The arms of a drawing toy swing out through a wide slot in its round body. We need a silver-coloured edge for the lower half of that slot, to hide the cut shell and give fingers a smooth rim.

Take the body's axis as datum, with z from the table and the front at −y. The shell is cut away forward of y 15.5 and above z 63.5, with 9.5 mm corners and ends that lean 3 degrees. Its outside radius is 50.5 at z 63.5 and 50.1 at z 74.5, and its inside radius about 48.4. Another trim starts at z 74.6. Two posts inside, at (±36.8, −21.25), end at z 57 and are bored for 2.2 mm screws.

Arms need the opening above z 67.5 and forward of y 11.5. A moving disc of 43 mm radius passes inside, always above z 60. Children will pick at the edge. Volume: 50,000 a year.

A visible rim with a metallic look, at this volume, is an ABS moulding painted silver.

The bead fills the 4 mm between the shell's cut and the arms' opening. It runs from radius 46 to the shell's outer surface, which leaves almost 3 mm to the moving disc. Its outer mouth is rounded by 2.9 mm, so neither fingers nor arms meet a sharp edge. The ends have 0.1 mm of play in the cut.

Picking fingers would lever a plain bead outward. A lip therefore hangs 2 mm down inside the shell along the front. Two tabs reach down to the posts, with 1.6 mm floors and 2.5 mm holes, and their screws are out of sight inside the body.

The mould parts along the slot's edge, and the gate is on the hidden back of one end.

The model, in build123d:

```python
"""Lower trim."""

import functools
import math
from build123d import *

THIN = 1.6  # webs and inner parts
RIB = 1.2
DRAFT = 1
FINE_DRAFT = 0.75  # bosses and bores
SHUT_DRAFT = 3  # where the mould's halves shut on each other
PLAY = 0.1  # a side, between pieces that slip together
SHELL_PLAY = 0.3  # a side, between the large shells
SMALL_CLEAR = 2.5
SEAM_Z, SEAM_GAP = 74.5, 0.1
WAIST = [(51.3, 32), (50.5, 41), (51.1, 50)]  # lower crease, hollow, upper crease
BASE_TOP_R = 50.1
BASE_ROOM = [(34, 3.2), (42, 7.2), (46.2, 13.5), (47.8, 22), (48.1, 30)]
BASE_MOUTH_R = 48.5
SLOT_LOW, SLOT_HIGH, SLOT_END = 63.5, 85.5, 15.5  # over the trim
SLOT_LOW_R, SLOT_HIGH_R = 9.5, 5
TRIM_W, TRIM_IN_R, TRIM_ROUND = 4, 46, 2.9
TRIM_TAB_R, TRIM_TAB_ANGLE, TRIM_TAB_Z = 42.5, 60, 57
TRIM_LIP_H = 2


def polar(r, angle):
    return Vector(r * math.cos(math.radians(angle)), r * math.sin(math.radians(angle)))


def lean(height, draft=DRAFT):
    return abs(height) * math.tan(math.radians(draft))


TRIM_TABS = [polar(TRIM_TAB_R, side * TRIM_TAB_ANGLE - 90) for side in (-1, 1)]


def taper(d, root, tip, draft=FINE_DRAFT):
    """A round post or hole along z, d across at its tip and wider at its root."""
    plane = Plane((0, 0, root), x_dir=(1, 0, 0), z_dir=(0, 0, tip - root))
    if not draft:
        return Solid.make_cylinder(d / 2, abs(tip - root), plane)
    return Solid.make_cone(d / 2 + lean(tip - root, draft), d / 2, abs(tip - root), plane)


def pad(length, width, root, tip, draft=DRAFT, radius=0):
    """An oblong rib or pocket along z, to size at its root and narrower at its tip."""
    with BuildPart() as block:
        with BuildSketch():
            RectangleRounded(length, width, radius) if radius else Rectangle(length, width)
        extrude(amount=abs(tip - root), taper=draft)
    return block.part.solid().moved(Location((0, 0, root), (0 if tip > root else 180, 0, 0)))


def rib(a, b, root, tip, thick=RIB):
    """A drafted rib from a to b."""
    a, b = Vector(a), Vector(b)
    middle, run = (a + b) / 2, b - a
    wall = pad(math.hypot(run.X, run.Y), thick + 2 * lean(tip - root, FINE_DRAFT), root, tip, FINE_DRAFT)
    return wall.moved(Location((middle.X, middle.Y), math.degrees(math.atan2(run.Y, run.X))))


def turned(*points):
    """A solid of revolution about z through (radius, height) points."""
    with BuildPart() as ring:
        with BuildSketch(Plane.XZ):
            with BuildLine():
                Polyline(*points, close=True)
            make_face()
        revolve(axis=Axis.Z)
    return ring.part


def base_radius(z):
    return BASE_TOP_R + (WAIST[2][0] - BASE_TOP_R) * (SEAM_Z - z) / (SEAM_Z - WAIST[2][1])


def mouth_radius(z):
    return BASE_MOUTH_R + (BASE_ROOM[-1][0] - BASE_MOUTH_R) * (SEAM_Z - z) / (SEAM_Z - BASE_ROOM[-1][1])


@functools.cache
def slot(way, inset=0):
    """The arms' slot across the body: its upper (1) or lower (-1) half, over the trim or inset inside it."""
    edge, radius = (SLOT_HIGH, SLOT_HIGH_R) if way > 0 else (SLOT_LOW, SLOT_LOW_R)
    edge, start, end = edge - way * inset, SEAM_Z - way, SLOT_END - inset
    with BuildPart() as cut:
        with BuildSketch(Plane.YZ) as outline:
            with BuildLine():
                Polyline((-90, start), (end, start), (end - lean(edge - start, SHUT_DRAFT), edge), (-90, edge), close=True)
            make_face()
            fillet(outline.vertices().sort_by_distance((end, edge))[0], radius - inset)
        extrude(amount=90, both=True)
    return cut.part


def trim_seat(way):
    """The slot as a trim fills it, with play at its ends."""
    return Pos(0, -PLAY) * slot(way)


def trim_bead(way, seam_r, edge_r):
    """The rounded bead that lines one half of the slot."""
    seam, edge = SEAM_Z + way * SEAM_GAP, SLOT_HIGH if way > 0 else SLOT_LOW
    with BuildPart() as bead:
        add(turned((0, seam), (seam_r, seam), (edge_r, edge), (0, edge)))
        add(trim_seat(way), mode=Mode.INTERSECT)
        add(slot(way, TRIM_W), mode=Mode.SUBTRACT)
        mouth = [e for e in bead.edges() if math.hypot((e @ 0.5).X, (e @ 0.5).Y) > TRIM_IN_R + 3 and abs((e @ 0.5).Z - seam) > 0.01 and all(slot(way, TRIM_W - 0.1).is_inside(e @ t) for t in (0, 0.5, 1))]
        fillet(mouth, TRIM_ROUND)
        add(taper(2 * TRIM_IN_R, seam - way, edge), mode=Mode.SUBTRACT)
    return bead.part


lip, shelf = mouth_radius(TRIM_TAB_Z) - SHELL_PLAY, TRIM_TAB_Z + THIN
hanger = turned((TRIM_TAB_R - 2.8, TRIM_TAB_Z), (lip - 0.2, TRIM_TAB_Z), (lip - PLAY, SLOT_LOW), (TRIM_IN_R, SLOT_LOW), (TRIM_IN_R - 0.4, shelf), (TRIM_TAB_R - 2.8, shelf))
with BuildPart() as tabs:  # a lip inside the cup's wall, and two screw tabs
    add(turned((lip - THIN, SLOT_LOW), (lip + 0.05, SLOT_LOW), (lip, SLOT_LOW - TRIM_LIP_H), (lip - THIN, SLOT_LOW - TRIM_LIP_H)))
    split(bisect_by=Plane.XZ.offset(-4), keep=Keep.TOP)
    for tab in TRIM_TABS:
        add(hanger & rib(tab * 0.8, tab * 1.2, SLOT_LOW, TRIM_TAB_Z, 5.8))
    with Locations(*TRIM_TABS):
        add(taper(SMALL_CLEAR, TRIM_TAB_Z, shelf, 0), mode=Mode.SUBTRACT)
with BuildPart() as trim:
    add(trim_bead(-1, base_radius(SEAM_Z), base_radius(SLOT_LOW)))
    add(tabs.part)

result = trim.part
```
